Two 18650 cells lie side by side in a drone's battery pack, 18.4 mm in diameter with their axes 18.8 apart, and their cans differ by up to 4.2 V. Each needs a lining on the side that faces the other, so that vibration can't wear through the thin wrap and short them. A protection board, 6.4 mm wide, also rests in the valley between them, centred, with its near face 7.1 mm from the plane of the axes; the linings must keep its edges off both cans. Each can is 63.8 mm long without its pole. The pack gets warm but stays dry. 400 are needed a year.

The cells leave 0.4 mm between them, so each lining may be 0.2 mm thick. Self-adhesive fish paper, a tough insulating card, does that and takes the curl of the can. It is laser cut as a plain rectangle, 63.8 mm long and about 20 wide, then rolled on to an inner radius of 9.2 mm.

The width follows from the board. Its edges touch the linings about 49 degrees from the line between the axes. Each lining reaches 62 degrees to either side, 124 in all, so about 2 mm of card lies beyond the contact. More would only add thickness where nothing touches.

CAD program (build123d, mm):

```python
"""Cell liner. Curls up from the origin, round a cell that lies along x."""

from build123d import *

CELL_D = 18.4
CELL_L = 65
LINER_T, LINER_ANGLE = 0.2, 124  # fish paper on the side that faces the other cell and the protection board
CELL_PITCH = CELL_D + 2 * LINER_T
POLE_H = 1.2

with BuildPart() as liner:
    with BuildSketch(Plane.XZ):
        Rectangle(CELL_L - POLE_H, LINER_T, align=Align.MIN)
    revolve(axis=Axis((0, 0, CELL_PITCH / 2), (1, 0, 0)), revolution_arc=LINER_ANGLE)

result = liner.part
```
